- Couples a toy rickshaw's cart to the two bars by which a figure tows it.
- Datum: middle of the lower edge.
- Bars: notched tabs 12 mm high and 4 mm thick, centred 13 mm either side and 17 mm up, entering from the front.
- Floor and seat: notched tabs 14 mm wide and 4 mm thick, from behind, undersides 3.5 and 28.5 mm up.
- The cart's side panels have their inner faces 65 mm apart and are pushed on afterwards.
- Two leads of 1.2 mm must pass from under the seat to the front, with the plug on their ends, 3.4 x 4.6 mm.
- Each tab is locked by a rubber ring bearing on this part; the rings' grooves suit a panel of 3.8 to 4.2 mm.
- Lifting the toy by its cart puts 48 N mm on each bar's joint.
- Yearly need: 2,000.

Four tabs arrive from two directions and all need a flat face for their rings. A plain 4 mm plywood panel, cut by laser, gives that on both sides and matches the grooves.

Each slot is 0.3 mm larger than its tab both ways, enough for a child to push it together. The bars' slots stand upright and those for floor and seat lie flat, so together they hold the panel square.

The panel is 64.7 mm wide, 0.3 mm less than the space between the sides, so it never holds them apart. Its height of 37.5 mm leaves almost 5 mm of wood above the seat's slot.

A 6 mm hole in the middle, 18.5 mm up, passes both leads and their plug, which is 5.7 mm from corner to corner. It lies between the bars' slots, with nearly 8 mm of wood on either side.

CAD program (CadQuery, mm):

```python
"""Cart front, drawn flat: y is up, and z points forward from the rear face."""

import cadquery as cq

SIDES = (1, -1)  # left, right
T = 4
PLAY = 0.3  # a slot over its tab, in length and in width
BODY_TAB = 12
CART_TAB = 14
WASHER_T = 0.8
GEARBOX_T = 18.8
PACKING = 2  # washers between the figure's gearbox and each bar
DRAWBAR_X = GEARBOX_T / 2 + PACKING * WASHER_T
HITCH_Z = 22.5
CART_Z = 5.5
CART_W = 65
FLOOR_Z, SEAT_Z = 3.5, 28.5  # undersides
FRONT_H = 37.5
WALL_R = 4
LEAD_HOLE_D, LEAD_HOLE_Z = 6, 18.5


def wall(width, height, top_r):
    """A panel with slots for floor and seat."""
    return (
        cq.Workplane("XY")
        .box(width, height, T, centered=(True, False, False))
        .edges("|Z and <Y")
        .fillet(WALL_R)
        .edges("|Z and >Y")
        .fillet(top_r)
        .pushPoints([(0, FLOOR_Z + T / 2), (0, SEAT_Z + T / 2)])
        .rect(CART_TAB + PLAY, T + PLAY)
        .cutBlind(T)
    )


front = (
    wall(CART_W - PLAY, FRONT_H, WALL_R)
    .pushPoints([(s * (DRAWBAR_X + T / 2), HITCH_Z - CART_Z) for s in SIDES])
    .rect(T + PLAY, BODY_TAB + PLAY)
    .cutBlind(T)
    .pushPoints([(0, LEAD_HOLE_Z)])
    .circle(LEAD_HOLE_D / 2)
    .cutBlind(T)
)

result = front
```
